We need the cover that shuts the spur gears in a robot's wrist and holds their outer bearings. Zero is the wrist's bend axis on the joint face; u runs across, v up.
- At (0, 0): a sealed pivot bearing 42 × 7 mm, fitted from outside and flush, with a 21.6 mm gear passing through behind it.
- At (−30, −56): a bearing 28 × 7 mm, entered from the joint side with two 0.2 mm shims; peak thrust 620 N. A 16 mm disc, 2 mm thick, turns beyond it.
- At (−22.2, −24.1): the end of a 6 mm idler pin. Round it a 15 mm bearing flange turns 0.5 mm past the joint face, and a spacer 8 mm across and 0.5 mm thick lies between the bearing's inner ring, which stands still, and the cover.
- At (36, −14): a 6 mm dowel.
- M4 threads at (±40.4, 14.7), (0, 43), (−52, −48), (−51, −67) and (30, −42).

A fork wall passes 12 mm from the joint face. The fork's end, 57 mm from the axis, bears a zero mark, which one on the cover must meet, straight below the axis. Along v = −75.5 the wrist's body rises in a ledge, 11 mm above the joint face. Grease inside, grit outside. 1,500 a year.

Twelve millimetres have to hold both bearings and the running gap to a moving wall, so depth governs. I make the cover 11 mm thick. The pivot bearing's seat is bored 7 mm deep from outside and leaves a 4 mm shoulder round a 38 mm way for the gear. The other seat is 7.4 mm deep, for bearing and shims. Behind it a 21 mm recess clears the disc and leaves 1.4 mm of wall. That wall carries nothing, since the thrust goes into the thicker land around it. Screw heads are sunk to stay inside the outer face.

The ear-shaped outline suits a sand casting in A356-T6 with 1.5° draft. Both faces are then milled and the bores cut. Dowel and idler pin holes are reamed, since they place the gears.

The lower edge lies at v = −75, only 0.5 mm from the body's ledge. A sand-cast edge can stray by about 1 mm, so left as cast, some covers would not go on. The casting therefore has 2 mm of stock there, and the edge is milled to size in the same clamping as the joint face and the dowel's hole.

The model, in build123d:

```python
"""Gear cover, drawn from the wrist's centre: u is x and v is z. The joint face lies at y = -42, the outer face at y = -53."""

import math
from collections import namedtuple
from functools import cache
from build123d import *

STOCK = 2  # machining stock on cast faces
LEAD = 0.5  # lead-in chamfer
TIGHT = 0.02  # interference of a pressed gear, a pin or a large bearing
NIP = 0.1  # end play of the idler between wrist body and cover
MARK_DEEP = 1  # V notches that face each other across each joint when its axis stands at zero
CLEAR = {3: 3.4, 4: 4.5, 5: 5.5, 6: 6.6, 8: 9, 10: 11, 12: 13.5, 16: 18}
SINK = {3: 6.5, 4: 8, 5: 10, 6: 11, 8: 14.5, 10: 17.5, 12: 19.5}
CENTRE = (0, 0)


def polar(r, angle, at=CENTRE):
    return at[0] + r * math.cos(math.radians(angle)), at[1] + r * math.sin(math.radians(angle))


def rect(u0, u1, v0, v1, r=0):
    return [(u0, v0, r), (u1, v0, r), (u1, v1, r), (u0, v1, r)]


SHEET_T = 2
TIP_R = 57
SLEEVE_D = 30
PIVOT_BEARING = (SLEEVE_D, 42, 7)
EAR_R = 52
WRIST_HALF = 53
WRIST_REAR = -60
GEAR_FACE, GEAR_FLOOR, GEAR_WIDE, GEAR_COVER_LOW = -42, -36, 5, -75
SPUR_MODULE = 0.8
SPUR_TEETH = 25
IDLER_TEETH = 57
PINION_AT = (-30, -56)
PINION_BEARING, PINION_SHIM = (12, 28, 7), (22, 28, 0.2)  # the shim passes over the gear
PINION_BEARING_FROM = PINION_SHIM[2] - GEAR_FACE
PINION_BEARING_TO = PINION_BEARING_FROM + PINION_BEARING[2]
SPUR_SPAN = SPUR_MODULE * (SPUR_TEETH + IDLER_TEETH) / 2
PINION_ANGLE = math.degrees(math.atan2(PINION_AT[1], PINION_AT[0]))
IDLER_SWING = math.degrees(math.acos(math.hypot(*PINION_AT) / 2 / SPUR_SPAN))
IDLER_AT = polar(SPUR_SPAN, PINION_ANGLE - IDLER_SWING)
IDLER_FLANGE = (15, 1)
IDLER_SPACER = (6, 8, 0.5)
SPUR_FROM = 0.5 - GEAR_FLOOR
IDLER_TO = SPUR_FROM + GEAR_WIDE + IDLER_FLANGE[1]
IDLER_ROOF = -IDLER_TO - IDLER_SPACER[2] - NIP
GEAR_COVER_SCREWS, GEAR_COVER_DOWEL = [polar(43, a) for a in (20, 90, 160)] + [(-52, -48), (-51, -67), (30, -42)], (36, -14)


def spot(side, level, at=CENTRE):
    u, v = at[:2]
    return Vector({"x": (level, u, v), "y": (u, level, v), "z": (u, v, level)}[side[-1]])


def sign(side):
    return -1 if side[0] == "-" else 1


def seat(side, level, at=CENTRE, turn=0):
    """The place on a face whose z looks toward that side, turned from u toward v."""
    return Location(Plane(spot(side, level, at), x_dir=spot(side, 0, polar(1, turn)), z_dir=spot(side, sign(side))))


def corners(points):
    """For each corner (u, v, radius): where its arc begins, its middle and its end; a sharp corner gives one point."""
    out = []
    for before, here, after in zip(points[-1:] + points[:-1], points, points[1:] + points[:1]):
        p, r = Vector(*here[:2]), here[2] if len(here) > 2 else 0
        a, b = (Vector(*before[:2]) - p).normalized(), (Vector(*after[:2]) - p).normalized()
        half = math.acos(max(-1, min(1, a.dot(b)))) / 2
        arc = [p + a * (r / math.tan(half)), p + (a + b).normalized() * (r / math.sin(half) - r), p + b * (r / math.tan(half))] if r else [p]
        out.append([(q.X, q.Y) for q in arc])
    return out


def contour(points, axis="z", level=0):
    """A closed outline of lines and corner arcs."""
    arcs, edges = [[spot(axis, level, q) for q in arc] for arc in corners(points)], []
    for arc, following in zip(arcs, arcs[1:] + arcs[:1]):
        if len(arc) == 3:
            edges.append(Edge.make_three_point_arc(*arc))
        if (following[0] - arc[-1]).length > 1e-5:
            edges.append(Edge.make_line(arc[-1], following[0]))
    return Wire(edges)


def inset(points, by):
    """The same outline moved inward."""
    area = sum(a[0] * b[1] - b[0] * a[1] for a, b in zip(points, points[1:] + points[:1]))
    way, out = math.copysign(1, area), []
    for before, here, after in zip(points[-1:] + points[:-1], points, points[1:] + points[:1]):
        p, r = Vector(*here[:2]), here[2] if len(here) > 2 else 0
        a, b = (p - Vector(*before[:2])).normalized(), (Vector(*after[:2]) - p).normalized()
        q = p + Vector(-a.Y - b.Y, a.X + b.X) * (way * by / (1 + a.dot(b)))
        out.append((q.X, q.Y, max(r - by * math.copysign(1, a.cross(b).Z * way), 1) if r else 0))
    return out


def round_end(at, r, start, end, count=3, lead=0, blend=0):
    """Corners whose arcs together follow a circle from one bearing to another, with a straight lead and a blend at both ends."""
    step, square = (end - start) / count, math.copysign(90, end - start)
    arcs = [(*polar(r / math.cos(math.radians(step / 2)), start + step * (k + 0.5), at), r) for k in range(count)]
    if end - start == 360:
        return arcs
    return [(*polar(lead, start - square, polar(r, start, at)), blend), *arcs, (*polar(lead, end + square, polar(r, end, at)), blend)]


def pad(points, axis, start, end, draft=0, edge=0):
    """An outline extruded from one level to another, with draft, and its far edge rounded."""
    with BuildPart() as part:
        if draft:
            far = inset(points, abs(end - start) * math.tan(math.radians(draft)))
            loft([Face(contour(points, axis, start)), Face(contour(far, axis, end))], ruled=True)
        else:
            extrude(Face(contour(points, axis, start)), amount=abs(end - start), dir=spot(axis, end - start).normalized())
        if edge:
            fillet(part.faces().sort_by(Axis((0, 0, 0), spot(axis, end - start)))[-1].edges(), edge)
    return part.part.solid()


def spun(profile, axis="z", at=CENTRE):
    """A profile of (radius, level, corner radius) revolved about an axis."""
    place = Plane(spot(axis, 0, at), x_dir=spot(axis, 0, polar(1, 257)), z_dir=spot(axis, 1))
    with BuildPart() as part:
        revolve(place * Face(contour(profile, "y")), Axis(place.origin, place.z_dir))
    return part.part.solid()


def rod(d, axis, start, end, at=CENTRE):
    return Solid.make_cylinder(d / 2, abs(end - start), Plane(spot(axis, min(start, end), at), z_dir=spot(axis, 1)))


Cut = namedtuple("Cut", "kind name side level at d depth over was")


def facing(name, side, level, region, over=4, walled=False):
    return Cut("pocket" if walled else "face", name, side, level, region, 0, 0, over, 0)


def recess(name, side, level, at, d, depth, was=0, over=0):
    return Cut("recess", name, side, level, [at], d, depth, over, was)


def bore(name, side, level, at, d, depth, was=0):
    return Cut("bore", name, side, level, [at], d, depth, 0, was)


def drill(name, side, level, points, d, depth, over=0):
    return Cut("drill", name, side, level, points, d, depth, over, 0)


def ream(name, side, level, points, d, depth):
    return Cut("ream", name, side, level, points, d, depth, 0, 0)


def sink(name, side, level, points, d, over):
    return Cut("sink", name, side, level, points, d, 0, over, 0)


def vee(name, side, level, start, end):
    return Cut("vee", name, side, level, [start, end], 2 * MARK_DEEP, MARK_DEEP, 0, 0)


def zero_mark(side, level, at, angle, r0, r1):
    return vee("zero mark", side, level, polar(r0, angle, at), polar(r1, angle, at))


def pilot_hole(cut):
    """Diameter and depth of the drilled hole under a tap or reamer."""
    return (round(cut.d - cut.was + 0.01, 1), cut.depth + 2.5 * cut.was) if cut.kind == "tap" else (round(cut.d) - (0.2 if cut.d < 13 else 0.5), cut.depth + 1)


def removed(cut):
    """The metal that a machined feature takes away."""
    if cut.kind in ("face", "pocket"):
        return [pad(cut.at, cut.side, cut.level, cut.level + sign(cut.side) * cut.over)]
    if cut.kind == "back_face":
        return [rod(cut.d, cut.side, cut.level, cut.level - sign(cut.side) * cut.depth, cut.at[0])]
    r, top, point = cut.d / 2, cut.over + 0.2, math.tan(math.radians(20))
    if cut.kind in ("keyseat", "slot"):
        (u, v), long = (b - a for a, b in zip(*cut.at)), math.dist(*cut.at)
        return [seat(cut.side, cut.level, cut.at[0], math.degrees(math.atan2(v, u))) * pad(rect(-r, long + r, -r, r, r), "z", -cut.depth, top)]
    if cut.kind == "vee":
        (u, v), long = (b - a for a, b in zip(*cut.at)), math.dist(*cut.at)
        flank = Face(contour([(0, -cut.depth), (r + 1, 1), (0, 1)], "x"))
        ends = [Solid.revolve(flank, 180, Axis.Z), Pos(long, 0) * Rot(0, 0, 180) * Solid.revolve(flank, 180, Axis.Z)]
        return [seat(cut.side, cut.level, cut.at[0], math.degrees(math.atan2(v, u))) * pad([(0, -cut.depth), (r + 1, 1), (-r - 1, 1)], "x", 0, long).fuse(*ends)]
    if cut.kind in ("tap", "ream"):
        d, deep = pilot_hole(cut)
        wall = [(r, top), (r, -cut.depth), (d / 2, -cut.depth), (d / 2, -deep), (0, -deep - point * d / 2)]
    elif cut.kind == "bore":
        wall = [(r + LEAD + top, top), (r, -LEAD), (r, -cut.depth), (0, -cut.depth)]
    else:
        wall = [(r, top), (r, -cut.depth), (0, -cut.depth - point * r * (cut.kind == "drill"))]
    tool = spun([(0, top)] + wall)
    return [seat(cut.side, cut.level, at) * tool for at in cut.at]


def ear(low, r=0):
    return [(WRIST_REAR + 1, low, r), (38, low, r), *round_end(CENTRE, EAR_R, -30, 170, 3, 14, 15), (WRIST_REAR + 1, -30, 20)]


@cache
def gear_cover_casting():
    with BuildPart() as part:
        add(pad(ear(GEAR_COVER_LOW - STOCK, 4), "y", GEAR_FACE + STOCK, -WRIST_HALF - STOCK, 1.5))
    return part.part


GEAR_COVER_CUTS = [
    facing("joint face", "+y", GEAR_FACE, rect(-65, 58, -80, 58)),
    facing("lower edge", "+y", -WRIST_HALF - 1, rect(-65, 58, -80, GEAR_COVER_LOW), 14),  # passes the wrist body's ledge by 0.5 mm
    recess("way for the input gear", "+y", GEAR_FACE, CENTRE, 38, 13.5),
    bore("pinion bearing seat", "+y", GEAR_FACE, PINION_AT, PINION_BEARING[1], PINION_BEARING[2] + 2 * PINION_SHIM[2]),
    recess("room for the clamp disc", "+y", -PINION_BEARING_TO, PINION_AT, 21, SHEET_T + 0.4),
    sink("idler seat", "+y", IDLER_ROOF, [IDLER_AT], IDLER_FLANGE[0] + 2, GEAR_FACE - IDLER_ROOF),
    ream("pins", "+y", GEAR_FACE, [IDLER_AT, GEAR_COVER_DOWEL], 6, 7),
    facing("outer face", "-y", -WRIST_HALF, rect(-65, 58, -80, 58)),
    bore("pivot bearing seat", "-y", -WRIST_HALF, CENTRE, PIVOT_BEARING[1] - TIGHT, PIVOT_BEARING[2], 38),
    zero_mark("-y", -WRIST_HALF, CENTRE, 270, TIP_R, TIP_R + 12),
    sink("screw heads", "-y", GEAR_FACE - 4, GEAR_COVER_SCREWS, SINK[4], 7),
    drill("screws", "-y", GEAR_FACE - 4, GEAR_COVER_SCREWS, CLEAR[4], 4.5)]

with BuildPart() as part:
    add(gear_cover_casting())
    for cut in GEAR_COVER_CUTS:
        add(removed(cut), mode=Mode.SUBTRACT)

result = part.part
```
